An ultrasonic welder presses straws against an anvil, and the gap between them must be set to a few hundredths of a millimetre. This part sets it, by hand, from the front.

It screws into an M24 x 1 thread that runs right through a post 30 mm deep. Behind the post, 6 mm from its rear face, is the anvil's back, with a level land 3 mm high that must rest on the part. Measured sideways from the thread's axis, the weld force acts at 12 mm, up to 250 N towards the post. Two M5 screws, 9 mm to the same side of the axis, one 20 mm above it and one 20 mm below, draw the anvil onto the part once the gap is right. The anvil must not tip under either force.

Allow for 0.5 mm of setting either way. It gets wet wiping with disinfectant. We make 40 a year.

The weld force acts right at the rim of a plain 24 mm plug, so the anvil would tip off it. A head of 34 mm bears out to 16.5 mm inside its chamfer, which is sideways 4.5 mm beyond the weld force and 7.5 mm beyond the line through the two screws. Up and down, the screws pull equally far above and below the axis, so they don't tip the anvil if they are tightened evenly.

The head is 5 mm thick and stands 1 mm off the post, which leaves room for the setting. One turn moves it 1 mm, so 0.05 mm is 18 degrees. About 22 mm of thread stay engaged. When the screws draw the anvil on, they load the thread and lock it.

A relief 2 mm wide behind the head lets the threading tool run out. In front, a 14 mm knurled knob, 12 mm long, sticks 6 mm out of the post for the fingers. There is a shallow 4.5 mm hole in its end.

It is turned from 303 stainless and passivated; the head's face is cut last, in soft jaws.

The part in build123d (millimetres):

```python
"""Anvil adjuster. A fine-threaded plug with a knurled knob. The anvil's land lies on its head; the two anvil screws pull it on, and so lock the thread. Z runs along the thread's axis, from the head's face on the anvil to the knob in front."""

import math
from build123d import *

ADJUSTER_HEAD_D, ADJUSTER_HEAD_T, ADJUSTER_RELIEF_D, ADJUSTER_RELIEF_W = 34, 5, 22.4, 2  # the head reaches past the weld line and the anvil screws
ADJUSTER_D = 24
ADJUSTER_L = 30
ADJUSTER_KNOB = (14, 12)
DOWN = (0, 0, -1)
CUT = Mode.SUBTRACT


def facing(at, way):
    return Location(Plane(at, z_dir=way))


def blended(corners):
    """The closed wire through corners (u, v) or (u, v, radius)."""
    spots, turns = [Vector(*c[:2]) for c in corners], []
    for k, corner in enumerate(corners):
        at, radius = spots[k], corner[2] if len(corner) > 2 else 0
        back, on = (spots[k - 1] - at).normalized(), (spots[(k + 1) % len(spots)] - at).normalized()
        half = math.radians(back.get_angle(on)) / 2
        reach = radius / math.tan(half)
        turns.append((at + back * reach, at + (back + on).normalized() * (radius / math.sin(half) - radius), at + on * reach) if radius else (at,))
    arcs = [Edge.make_three_point_arc(*turn) for turn in turns if len(turn) == 3]
    return Wire(arcs + [Edge.make_line(a[-1], b[0]) for a, b in zip(turns, turns[1:] + turns[:1]) if (a[-1] - b[0]).length > 1e-6])


def outline(plane, corners):
    return plane * Face(blended(corners))


def turned(profile, place=Location(), mode=Mode.ADD):
    """Revolves the corners (r, z) about the z of place."""
    plane = Plane(place)
    revolve(place * outline(Plane.XZ, profile), Axis(plane.origin, plane.z_dir), mode=mode)


def drill_point(diameter, depth):
    return [(diameter / 2, depth), (0, depth + 0.3 * diameter)]


r, knob, end = ADJUSTER_D / 2, ADJUSTER_KNOB[0] / 2, ADJUSTER_L + ADJUSTER_KNOB[1]
head, neck, relieved = ADJUSTER_HEAD_D / 2, ADJUSTER_RELIEF_D / 2, ADJUSTER_HEAD_T + ADJUSTER_RELIEF_W
with BuildPart() as part:
    turned([(0, 0), (head - 0.5, 0), (head, 0.5), (head, ADJUSTER_HEAD_T), (neck, ADJUSTER_HEAD_T), (neck, relieved), (r, relieved + r - neck),
            (r, ADJUSTER_L - 0.7), (r - 0.7, ADJUSTER_L), (knob, ADJUSTER_L), (knob, end - 0.5), (knob - 0.5, end), (0, end)])
    turned([(0, 0), (2.25, 0), *drill_point(4.5, 4)], facing((0, 0, end), DOWN), CUT)

result = part.part
```
